We need the body of a lift-off magazine for twelve vacuum nozzles, 2,400 a year. Datum: centre of its place on the deck, 83×57.5, front at −y. Nozzles hang at x −29.5, −10.5, 8.5, 27.5, y −19, 0, 19: flange 10×2, its top at z 7.8, tip 4 thick, some with a lug 1.4 wide at 40 degrees. A locking plate slides 6 toward −x at z 8, on 5 mm square stems at (−18, ±9.5) and (20, ±9.5) with 8 mm washers at z 4.3. Its windows, 78.5 long, leave 8 clear along each row of nozzles. A 3 mm drive pin at (4, −9.5) moves with it. A spring, 3 across and 27 long, pushes the stem at (20, 9.5) toward +x. The deck has 3 mm dowels, 4.5 high, at (−20, −23.5) and (18, 23.5), and 6×3 magnets at (−20, 24) and (18, −24). A 4 mm wide latch at x 0 reaches 3.3 in at z 6.6. A camera ring, bore 2.3, sits at (−1, 0). Static must drain; nozzles are pulled with 10 N.

Twelve stepped pockets and the slots between them are slow to mill 2,400 times, so I mould the body in dissipative PC, with every opening facing up or down so that the tool needs no side cores.

The underside is cored 4.5 deep, which leaves a 2 mm rim, a 3.5 mm top wall and bosses round pockets, dowels and magnets. Each pocket has a 10.2 seat for the flange, a funnel for the tip and a notch for the lug.

The stems' slots are 11.6 long: 5 for the stem, 6 of travel and 0.3 spare at each end. They are 5.15 wide at their narrowest.

One dowel enters a 3.1 hole, the other a slot pointing at it, so the moulded spacing can vary. Funnels below leave only 1.2 mm of bore on a dowel, too little to wedge.

At the front, a ramp 5 deep pushes the latch out until it snaps over a ledge at 6.5. An opening in the rear rim takes a fingertip.

The part in CadQuery (millimetres):

```python
"""Magazine body."""

import math

import cadquery as cq

UP = (True, True, False)
WIDTH = 57.5
FRONT = -WIDTH / 2
FLANGE = 10
FLANGE_T = 2
MAG_L, MAG_H, DRAFT = 82, 8, 0.6
COLUMNS, ROWS, PITCH, GRID_X = 4, 3, 19, -1
ROW_Y = [(j - (ROWS - 1) / 2) * PITCH for j in range(ROWS)]
POCKETS = [(GRID_X + (i - (COLUMNS - 1) / 2) * PITCH, y) for y in ROW_Y for i in range(COLUMNS)]
CHANNEL_W, CHANNEL_D = 10.4, 1
SEAT, SEAT_D, SEAT_LEAD, FUNNEL, BORE, BORE_END = FLANGE + 0.2, FLANGE_T + 0.2, 0.4, 8.4, 6.9, 6.4
INDEX_W, INDEX_D, INDEX_AT = 1.6, 1.2, 40  # notch in the seat's wall for the lug of a nozzle that must not turn
RIB_L, RIB_W, RIB_H, RIB_BACK = 3, 6.8, 3, 7.5
RIBS = [(x - RIB_BACK, y) for x, y in POCKETS if (x - PITCH / 2, y) != (GRID_X, 0)]  # one before each pocket, except at the fiducial
LEDGE_L, LEDGE_W, LEDGE_Z = 36, 3.5, 6.5
END_LEAD = 0.4  # bevel on which the next magazine's plate rides in
RIM, CEILING, BOSS, BOSS_DRAFT, ROOT_R = 2, 4.5, 9.2, 2, 0.5  # cored underside
RAMP_L, RAMP_W = 8, 5  # lead-in behind the hook
GRIP_L = 24  # opening in the rear rim for a fingertip
RING_HOLE = 2.3
PIP, PIP_END, PIP_H = RING_HOLE + 0.06, 2, 1.2  # a cone that centres the fiducial
PIN_HOLE = 3.1
PIN_HOLE_D = 5.5
PIN_Y = 23.5
PIN_LEAD, PIN_LEAD_H = 25, 3  # a funnel finds each pin, and leaves too short a bore to wedge on it
PINS = [(GRID_X + i * PITCH, i * PIN_Y) for i in (-1, 1)]
MAGNET_T = 3
MAGNET_HOLE = 6.15
MAGNET_SINK = 0.1
MAGNET_Y = 24
GLUE_WELL = 4
MAGNET_HOLE_D = MAGNET_T + MAGNET_SINK
MAGNETS = [(GRID_X + i * PITCH, -i * MAGNET_Y) for i in (-1, 1)]
STROKE, OVERRUN = 6, 0.3
KEY_X = 1
KEYS = [(KEY_X + i * PITCH, j * PITCH / 2) for i in (-1, 1) for j in (-1, 1)]
STEM = 5
KEY_SLOT_W = 5.15
DRIVE_AT = (KEY_X + STROKE / 2, -PITCH / 2)
DRIVE_SLOT = 6
SPRING = 3
SPRING_L = 27
SPRING_FREE = 36
NEST_X, NEST_Y = KEYS[-1][0] - STEM / 2 - SPRING_L, KEYS[-1][1]
NEST_L, NEST_W, NEST_FLOOR = SPRING_FREE + 1.5, SPRING + 0.2, 18  # past its floor the nest is open below, for a blade to push the spring back
HOOK_T = 0.5
HOOK_R = 4 * HOOK_T  # least radius of hard strip


def rounded(length, width, radius, points=((0, 0),)):
    """Rectangles with round corners, centred on the points."""
    return cq.Sketch().push(points).rect(length, width).reset().vertices().fillet(radius)


seat_z, floor_z = MAG_H - SEAT_D, MAG_H - CHANNEL_D

# the hollow of the underside
bosses = (
    cq.Workplane(origin=(0, 0, CEILING))
    .pushPoints(POCKETS + PINS + MAGNETS)
    .circle(BOSS / 2)
    .extrude(-CEILING, taper=BOSS_DRAFT)
)
ramp_boss = (
    cq.Workplane(origin=(0, FRONT, CEILING))
    .placeSketch(rounded(RAMP_L + 2.4, 2 * RAMP_W + 2.4, 2))
    .extrude(-CEILING, taper=BOSS_DRAFT)
)
nest_floor = cq.Workplane(origin=(NEST_X - 1.5, NEST_Y, CEILING - 1)).box(
    NEST_FLOOR + 1.5, NEST_W + 3, 1, centered=(False, True, False)
)
core = (
    cq.Workplane(origin=(0, 0, CEILING))
    .placeSketch(rounded(MAG_L - 2 * RIM, WIDTH - 2 * RIM, 1))
    .extrude(-CEILING, taper=-DRAFT)
    .cut(bosses)
    .cut(ramp_boss)
    .faces(">Z")
    .map(lambda face: face.outerWire())
    .edges()
    .fillet(ROOT_R)
    .cut(nest_floor)
)

index = (
    cq.Workplane(origin=(SEAT / 2, 0, seat_z))
    .box(2 * INDEX_D, INDEX_W, SEAT_D, centered=UP)
    .rotate((0, 0, 0), (0, 0, 1), INDEX_AT)
)
pocket = (
    cq.Workplane("XZ")
    .polyline([
        (0, 0), (BORE_END / 2, 0), (BORE / 2, CEILING), (FUNNEL / 2, seat_z), (SEAT / 2, seat_z), (SEAT / 2, floor_z - SEAT_LEAD),
        (SEAT / 2 + SEAT_LEAD, floor_z), (SEAT / 2 + SEAT_LEAD, MAG_H), (0, MAG_H),
    ])
    .close()
    .revolve(360, (0, 0), (0, 1))
    .union(index)
)

body = (
    cq.Workplane()
    .rect(MAG_L, WIDTH)
    .extrude(MAG_H, taper=DRAFT)
    .faces(">Z")
    .edges(">X")
    .chamfer(END_LEAD)
    .cut(core)
)
channels = (
    cq.Workplane(origin=(0, 0, floor_z))
    .pushPoints([(0, y) for y in ROW_Y])
    .rect(MAG_L, CHANNEL_W)
    .extrude(CHANNEL_D)
)
pockets = cq.Workplane().pushPoints(POCKETS).eachpoint(lambda loc: pocket.val().moved(loc))
ribs = (
    cq.Workplane(origin=(0, 0, floor_z))
    .placeSketch(rounded(RIB_L, RIB_W, ROOT_R, RIBS))
    .extrude(RIB_H, taper=DRAFT)
)
body = body.cut(channels).cut(pockets).union(ribs)

key_slots = (
    cq.Workplane(origin=(-STROKE / 2, 0, CEILING))
    .placeSketch(rounded(STEM + STROKE + 2 * OVERRUN, KEY_SLOT_W, ROOT_R, KEYS))
    .extrude(MAG_H - CEILING, taper=-DRAFT)
)
drive_slot = (
    cq.Workplane(origin=(-STROKE / 2, 0, CEILING))
    .pushPoints([DRIVE_AT])
    .slot2D(STROKE + DRIVE_SLOT, DRIVE_SLOT)
    .extrude(MAG_H - CEILING, taper=-DRAFT)
)
body = body.cut(key_slots).cut(drive_slot)

nest = cq.Workplane(origin=(NEST_X, NEST_Y, MAG_H - NEST_W)).box(
    NEST_L, NEST_W, NEST_W, centered=(False, True, False)
)
nest_opening = cq.Workplane(origin=(NEST_X + NEST_FLOOR, NEST_Y, 0)).box(
    NEST_L - NEST_FLOOR, NEST_W, MAG_H, centered=(False, True, False)
)
body = body.cut(nest).cut(nest_opening)

ledge = cq.Workplane(origin=(0, FRONT, LEDGE_Z)).box(LEDGE_L, 2 * LEDGE_W, MAG_H, centered=UP)
ramp = (  # ramp, and room for the lip's bend
    cq.Workplane("YZ", origin=(0, FRONT, 0))
    .polyline([(0, 0), (RAMP_W, 0), (HOOK_R, CEILING), (HOOK_R, LEDGE_Z), (0, LEDGE_Z)])
    .close()
    .extrude(RAMP_L / 2, both=True)
)
grip = (
    cq.Workplane("XZ", origin=(GRID_X, -FRONT, CEILING / 2))
    .placeSketch(cq.Sketch().trapezoid(GRIP_L, CEILING, 75))
    .extrude(2 * RIM)
)
body = body.cut(ledge).cut(ramp).cut(grip)

for height, taper in (PIN_HOLE_D - PIN_LEAD_H, 0), (-PIN_LEAD_H, -PIN_LEAD):
    bores = (
        cq.Workplane(origin=(0, 0, PIN_LEAD_H))
        .pushPoints(PINS[:1])
        .circle(PIN_HOLE / 2)
        .pushPoints(PINS[1:])  # the slot points at the hole
        .slot2D(0.6 + PIN_HOLE, PIN_HOLE, math.degrees(math.atan2(PIN_Y, PITCH)))
        .extrude(height, taper=taper)
    )
    body = body.cut(bores)

for d, depth in (MAGNET_HOLE, MAGNET_HOLE_D), (GLUE_WELL, PIN_HOLE_D):
    wells = (
        cq.Workplane(origin=(0, 0, depth))
        .pushPoints(MAGNETS)
        .circle(d / 2)
        .extrude(-depth, taper=-DRAFT)
    )
    body = body.cut(wells)

pip = cq.Solid.makeCone(PIP / 2, PIP_END / 2, PIP_H, cq.Vector(GRID_X, 0, floor_z))
result = body.union(cq.Workplane(obj=pip))
```
